Please close the two open sides of a camera yoke. Datum: the tilt axis is x, the camera's centre is x = 0, rearward is +y.

Each side of the yoke ends in a flat face at x = ±19.8. Its outline is a drum of 9.6 mm radius about the axis, running back as an arm to y = 18, where it is 16.8 mm high. The drum's bore is 17.2 mm. On one side a 15 mm motor lies in the bore with its fixed face at x = 19.8, needs centring there, and sends a lead back along the arm. On the other side lie balance rings, no nearer to the face than x = 18.2, and the camera's lead.

The yoke rolls 35° either way, and flat ground lies 22.3 mm below the axis. Loads are small: the motor's 1.9 mN m and handling. The sides are visible. Yearly need is 120,000, two to an aircraft.

With a side view symmetric about y, one piece turned over fits either side, so a single mould makes both. It is a light visible cover, hence painted ABS.

The plate follows the yoke's outline, is 1.8 mm thick and is glued to the yoke's flat face, which holds the cap on and takes the motor's torque. A spigot ring, 17.1 mm outside and 1.2 mm deep, drops into the drum's bore and places the cap. Its 15.1 mm inside centres the motor, which is glued to the plate. A 6 mm gap in the ring, toward the arm, lets the lead out. On the other side the ring ends at x = 18.6 and clears the balance rings by 0.4 mm.

The outer edge is bevelled. At 35° of roll the lowest corner, at x = 20.3 and 9.6 mm radius, comes down 20.3 sin 35° + 9.6 cos 35° = 19.5 mm, which leaves 2.8 mm over the ground.

A round knob, 8 mm across and 1.7 high, marks the axis. It is hollowed from inside so that it doesn't sink.

CAD program (FreeCAD, mm):

```python
"""Yoke cap."""

import math
import FreeCAD as App
import Part
from FreeCAD import Vector

DRAFT = 0.7
DRUM_R, DRUM_X, CAP_X, KNOB = 9.6, (13, 19.8), 21.6, (8, 1.7)
BAR_Y = (14.3, 18)
BAR_HALF = 8.4
GIMBAL_MOTOR_D = 15
DRUM_BORE = 17.2

# the side view: drawn as (y, z), with x as its height
SIDE = App.Placement(Vector(0, 0, 0), App.Rotation(Vector(1, 1, 1), 120))


def lean(height, angle=DRAFT):
    return abs(height) * math.tan(math.radians(angle))


def polygon(points):
    return Part.Face(Part.makePolygon(points + points[:1]))


def rod(d, z0, z1):
    return Part.makeCylinder(d / 2, z1 - z0, Vector(0, 0, z0))


def boss(d, small, large, angle=DRAFT):
    """A round post or hole of diameter d at the level small, with draft toward the level large."""
    way = Vector(0, 0, math.copysign(1, large - small))
    return Part.makeCone(d / 2, d / 2 + lean(large - small, angle), abs(large - small), Vector(0, 0, small), way)


def turned(profile):
    """A body of revolution from its (radius, z)."""
    return polygon([Vector(r, 0, z) for r, z in profile]).revolve(Vector(0, 0, 0), Vector(0, 0, 1), 360)


def yoke_side(z0, z1):
    """A drum, and the arm that runs back from it to the bar, in side view."""
    arm = polygon([
        Vector(0.6, -DRUM_R + 0.1, z0),
        Vector(BAR_Y[1], -BAR_HALF, z0),
        Vector(BAR_Y[1], BAR_HALF, z0),
        Vector(0.6, DRUM_R - 0.1, z0),
    ]).extrude(Vector(0, 0, z1 - z0))
    return rod(2 * DRUM_R, z0, z1).fuse(arm).removeSplitter()


cap = yoke_side(DRUM_X[1], CAP_X)

# the bevel round the drum, and on along both sides of the arm
bevel = polygon([
    Vector(0, DRUM_R - 1.3, CAP_X),
    Vector(0, DRUM_R + 0.6, CAP_X - 1.9),
    Vector(0, 14, CAP_X - 1.9),
    Vector(0, 14, CAP_X),
])
cap = cap.cut(bevel.revolve(Vector(0, 0, 0), Vector(0, 0, 1), 180))
for way in (1, -1):
    corner = polygon([
        Vector(0, way * (DRUM_R - 1.3), CAP_X),
        Vector(0, way * (DRUM_R + 0.6), CAP_X - 1.9),
        Vector(0, way * 12, CAP_X),
    ])
    cap = cap.cut(corner.extrude(Vector(20, 0, 0)))

cap = cap.fuse(turned([
    (0, CAP_X - 0.5),
    (KNOB[0] / 2, CAP_X - 0.5),
    (KNOB[0] / 2 - 0.1, CAP_X + KNOB[1] - 0.4),
    (KNOB[0] / 2 - 0.5, CAP_X + KNOB[1]),
    (0, CAP_X + KNOB[1]),
]))

# a spigot for the drum, which also centres the pitch motor; its gap lets the lead out
spigot = rod(DRUM_BORE - 0.1, DRUM_X[1] - 1.2, DRUM_X[1])
spigot = spigot.cut(rod(GIMBAL_MOTOR_D + 0.1, 18, 20))
spigot = spigot.cut(Part.makeBox(10, 6, 2, Vector(0, -3, 18)))
cap = cap.fuse(spigot).removeSplitter()

cap = cap.cut(boss(KNOB[0] - 2.8, CAP_X + 0.4, DRUM_X[1])).removeSplitter()

result = cap.transformed(SIDE.toMatrix())
Part.show(result)
```
